Needed: the core of a robot's driven wheel, 120 a year. It joins a keyed axle to a urethane tread that is moulded on to it afterwards. Heights count outward from the outer face of the axle bearing's inner ring.

- Axle: 17 mm, ending at 20.5 mm, with an M8 thread in its end for a screw and a 24 mm washer.
- Key: 5 x 5 x 16 mm with round ends, standing 2 mm out of the axle.
- Inner ring: 24.4 mm outside. The outer ring must not be touched.
- The gear case surrounds the axle with a 34 mm hole up to 2 mm.
- The frame's side rail crosses in front of the tyre, above the axle, with its near face at 68.5 mm. The wheel must draw off the axle with the rail in place.
- Finished tyre: 150 mm across, 40 mm wide, its middle at 26 mm; tread 7.5 mm thick.
- Load: up to 750 N on the tyre and 12 N m of torque, both ways.
- Dry indoor floors.

The tread must not creep round or off its core, and the core must clamp on the bearing's inner ring alone. It is a round part with one bore, so I turn it from 6061-T6.

The rim is 135 mm across and 40 mm wide, from 6 to 46 mm. A 15 mm web joins it to the bore at its inner side, and the outer side is dished, so the end screw and washer sit inside the wheel. The hub is 21 mm long, 0.5 mm more than the axle, so the washer clamps the hub and not the shaft.

A boss of 30 mm passes the case's hole with 2 mm all round. Its last millimetre shrinks to 24 mm to bear only on the inner ring.

At 12 N m the key pushes with 1,410 N on 2 x 11 mm of flank, or 64 MPa, which the aluminium takes.

Two grooves, 4 mm wide and 2 mm deep, hold the tread sideways. Twelve pockets, 8 mm across and 3 mm deep, hold it against turning.

The model, in CadQuery:

```python
"""Wheel hub."""

import cadquery as cq

SLIP = 0.02
WHEEL_D = 150
WHEEL_W = 40
TREAD_T = 7.5
AXLE_BEARING = (17, 40, 12)  # 6203-2RS
HUB_BOSS, HUB_LEN = 6, 21  # the hub leaves its axle before the tyre meets the side rail
RIM_GROOVE, RIM_GROOVES_Z, RIM_POCKETS = (4, 2), (14, 38), (12, 8, 3)  # they key the tread: wide and deep; count, across and deep
AXLE_KEY = (5, 16)
KEY_PROUD = {2: 1, 4: 1.8, 5: 2.3}
KEY_PLAY = 0.03

HUB_D = WHEEL_D - 2 * TREAD_T
POINT = 0.3  # height of a 118 degree drill point, in diameters


def keyed_bore(d, key, z0, z1):
    """A bore with a DIN 6885 keyway on +x."""
    reach = d / 2 + KEY_PROUD[key]
    plan = cq.Workplane("XY", origin=(0, 0, z0))
    keyway = plan.center(reach / 2, 0).rect(reach, key + KEY_PLAY).extrude(z1 - z0)
    return plan.circle((d + SLIP) / 2).extrude(z1 - z0).union(keyway)


def rim_pocket(d, depth, z):
    """A blind drilled pocket in the rim on +x, with its drill point."""
    r, rim = d / 2, HUB_D / 2
    return (
        cq.Workplane("XZ")
        .polyline([(rim + 0.01, z), (rim + 0.01, z + r), (rim - depth, z + r), (rim - depth - POINT * d, z)])
        .close()
        .revolve(360, (0, z), (1, z))
    )


HUB_OUTLINE = [(12, 0), (12, 1), (15, 1), (15, HUB_BOSS), (HUB_D / 2, HUB_BOSS), (HUB_D / 2, HUB_BOSS + WHEEL_W)]

hub = (
    cq.Workplane("XZ")
    .polyline([(0, 0), *HUB_OUTLINE, (HUB_D / 2 - 8, HUB_BOSS + WHEEL_W), (HUB_D / 2 - 10, HUB_LEN), (0, HUB_LEN)])
    .close()
    .revolve(360, (0, 0), (0, 1))
    .cut(keyed_bore(AXLE_BEARING[0], AXLE_KEY[0], 0, HUB_LEN))
)

for z in RIM_GROOVES_Z:
    groove = (
        cq.Workplane("XY", origin=(0, 0, z - RIM_GROOVE[0] / 2))
        .circle(WHEEL_D / 2)
        .circle(HUB_D / 2 - RIM_GROOVE[1])
        .extrude(RIM_GROOVE[0])
    )
    hub = hub.cut(groove)

pocket = rim_pocket(*RIM_POCKETS[1:], HUB_BOSS + WHEEL_W / 2)
for k in range(RIM_POCKETS[0]):
    hub = hub.cut(pocket.rotate((0, 0, 0), (0, 0, 1), 360 * k / RIM_POCKETS[0]))

result = hub
```
